A washing head hangs on one pin and rolls 5 degrees each way. This part holds the pin. Origin: the pin's axis, midway along the head's pivot; x across, y forward, z up.

The head brings a 40 mm square beam along x and a pivot 46 long over its bushes, for a 16 mm pin. The beam must come to rest on this part at full roll. The pin's collar, 32 across, lies on the rear face at y -68, with a 4.2 hole for a locking dowel at z 11.5; a washer closes the front at y 38. Two lift arms, 60 apart inside, take M8 at (y, z) -57, 34 and -36, 15. A buffer plate lies on top at z 50, with M6 at x ±18.

Worst load: 900 N upward, 95 ahead of the origin. Wet. 25 a year.

Everything here refers to one axis, so I mill the part from a single 6061 block and ream both cheeks in one pass.

The slot is 46.4 wide, which gives the pivot 0.4 of end play. Its roof is the roll stop. A 40 mm beam tilted 5 degrees under a 60 mm wide block touches at 22.7 above the axis, so the roof lies there, with 27 mm of metal above it.

With 900 N at 95 mm, the front cheek carries about 1.7 kN. At 14.8 thick on a 16 mm pin that is 7 MPa. The rear cheek is 44.8 thick because the arms' M8 screws go into its sides, 19 deep. A blind 4 mm hole in the rear face takes the dowel. The block is tumbled and powder-coated, with bore, dowel hole and threads masked.

The model, in FreeCAD:

```python
"""Clevis. Drawn about the middle of the levelling pivot, which runs along Y."""

import math
import FreeCAD as App
import Part
from FreeCAD import Vector

EDGE = 0.5  # lead-in chamfer of the pin's bore
PITCH = {3: 0.5, 4: 0.7, 5: 0.8, 6: 1.0, 8: 1.25, 10: 1.5, 12: 1.75}
LIFT_Z = 185
PIN_D = 16
CLEVIS_W, CLEVIS_Y, CLEVIS_Z, CLEVIS_SCREWS = 60, (592, 698), (168, 235), ((603, 219), (624, 200))
ROLL = 5
STOP_SCREW_X = 18
DOWEL = (4, 10)
BEAM_Y = 660
BEAM = 40
BOSS_L = 44
CLEVIS_THREAD = (8, 19)
STOP_THREAD = (6, 12)
PIN_DOWEL = 11.5
X, Y, Z = Vector(1, 0, 0), Vector(0, 1, 0), Vector(0, 0, 1)


def bore(d, start, way, depth):
    return Part.makeCylinder(d / 2, depth, start, way)


def tapped(size, depth, start, way):
    """A blind thread, and its core hole three pitches deeper."""
    pitch = PITCH[size]
    return bore(size, start, way, depth).fuse(bore(size - pitch, start, way, depth + 3 * pitch))


def drilled(d, start, way, depth):
    """A blind hole that ends in the drill's point."""
    point = Part.makeCone(d / 2, 0, 0.3 * d, start + way * depth, way)
    return bore(d, start, way, depth).fuse(point)


def lead_in(d, start, way):
    return Part.makeCone(d / 2 + EDGE, d / 2, EDGE, start, way)


def block(x, y, z):
    return Part.makeBox(x[1] - x[0], y[1] - y[0], z[1] - z[0], Vector(x[0], y[0], z[0]))


CLEVIS_SLOT = BOSS_L + 2.4  # over the flanges of both bushes
CLEVIS_ROOF = (BEAM / 2 + CLEVIS_W / 2 * math.sin(math.radians(ROLL))) / math.cos(math.radians(ROLL))  # the beam meets it at full roll

(back, front), (low, high), side = [y - BEAM_Y for y in CLEVIS_Y], [z - LIFT_Z for z in CLEVIS_Z], CLEVIS_W / 2
part = block((-side, side), (back, front), (low, high))
part = part.cut(block((-side, side), (-CLEVIS_SLOT / 2, CLEVIS_SLOT / 2), (low, CLEVIS_ROOF)))
part = part.cut(bore(PIN_D, Vector(0, back, 0), Y, front - back))
part = part.cut(lead_in(PIN_D, Vector(0, back, 0), Y))
part = part.cut(drilled(DOWEL[0], Vector(0, back, PIN_DOWEL), Y, DOWEL[1]))  # a dowel keeps the pin from turning
for s in (1, -1):
    part = part.cut(tapped(*STOP_THREAD, Vector(s * STOP_SCREW_X, 0, high), Z * -1))
    for y, z in CLEVIS_SCREWS:
        part = part.cut(tapped(*CLEVIS_THREAD, Vector(s * side, y - BEAM_Y, z - LIFT_Z), X * -s))

result = part.removeSplitter()
Part.show(result)
```
